A trolley runs along a horizontal beam and carries a heavy arm in front of it. Rails lie on top of the beam and underneath. At each rail, a part must reach back from the trolley's upright plate and hold two guide rollers.

- Datum: the rear face of the plate, which is 500 mm wide. The rail's centre line is 80 mm behind it.
- Each roller unit has a 100 × 60 mm flange with M10 threads, 80 mm apart along the rail and 40 mm across.
- Worst load at one rail, both rollers together: 10.4 kN horizontally, square to the rail, acting 31 mm from this part's face; and 3.8 kN vertically.
- At the ends of travel, 40 mm rubber buffers centred on the rail's line meet the upper of the two parts.
- Room: 130 mm back from the plate, where fixed cheeks stand, and 600 mm along the rail.

40 a year, indoors.

Both loads try to bend the part at the trolley plate. Thickness settles that: 12 mm S235 plate, laser cut and welded along the full 500 mm. The root moment is 3.8 kN × 80 mm + 10.4 kN × 37 mm = 689 N m, with 37 mm taken to mid-thickness. Over 500 × 12² / 6 that gives 57 MPa. In 6 mm plate it would be over 200 MPa.

The shelf is 125 mm deep, which stays 5 mm clear of the cheeks. The rollers are set 360 mm apart, as a long base keeps the trolley from slewing. Each has four 11 mm holes in its 80 × 40 mm pattern, and the clearance lets the fitter line the rollers up with the rail before tightening.

At 580 mm the shelf stands out 40 mm past the plate at each end. So the upper shelf's ends meet the buffers, and the trolley plate and arm take no direct blow.

The part in CadQuery (millimetres):

```python
"""Trolley shelf."""

import cadquery as cq

CLEAR = {4: 4.5, 5: 5.5, 6: 6.6, 8: 9, 10: 11, 12: 13.5, 14: 15.5, 16: 17.5}  # ISO 273
ROLLER_SCREWS = (80, 40)
BEAM_Y = 950
SHELF, SHELF_ROLLERS = (580, 125, 12), 360
BELT_T = 2.5
BELT_Y = 934.5
PULLEY_D = 100
BELT_BLOCK_T = 12
TROLLEY_BACK = BELT_Y - PULLEY_D / 2 - BELT_T - BELT_BLOCK_T


def grid(dx, dy, x=0, y=0):
    """Two or four points, dx and dy apart, about (x, y)."""
    return [(x + u, y + v) for u in sorted({-dx / 2, dx / 2}) for v in sorted({-dy / 2, dy / 2})]


w, depth, t = SHELF
result = (
    cq.Workplane("XY")
    .rect(w, depth, centered=(True, False))
    .pushPoints([p for x, y in grid(SHELF_ROLLERS, 0, 0, BEAM_Y - TROLLEY_BACK) for p in grid(*ROLLER_SCREWS, x, y)])
    .circle(CLEAR[10] / 2)
    .extrude(t)
)
```
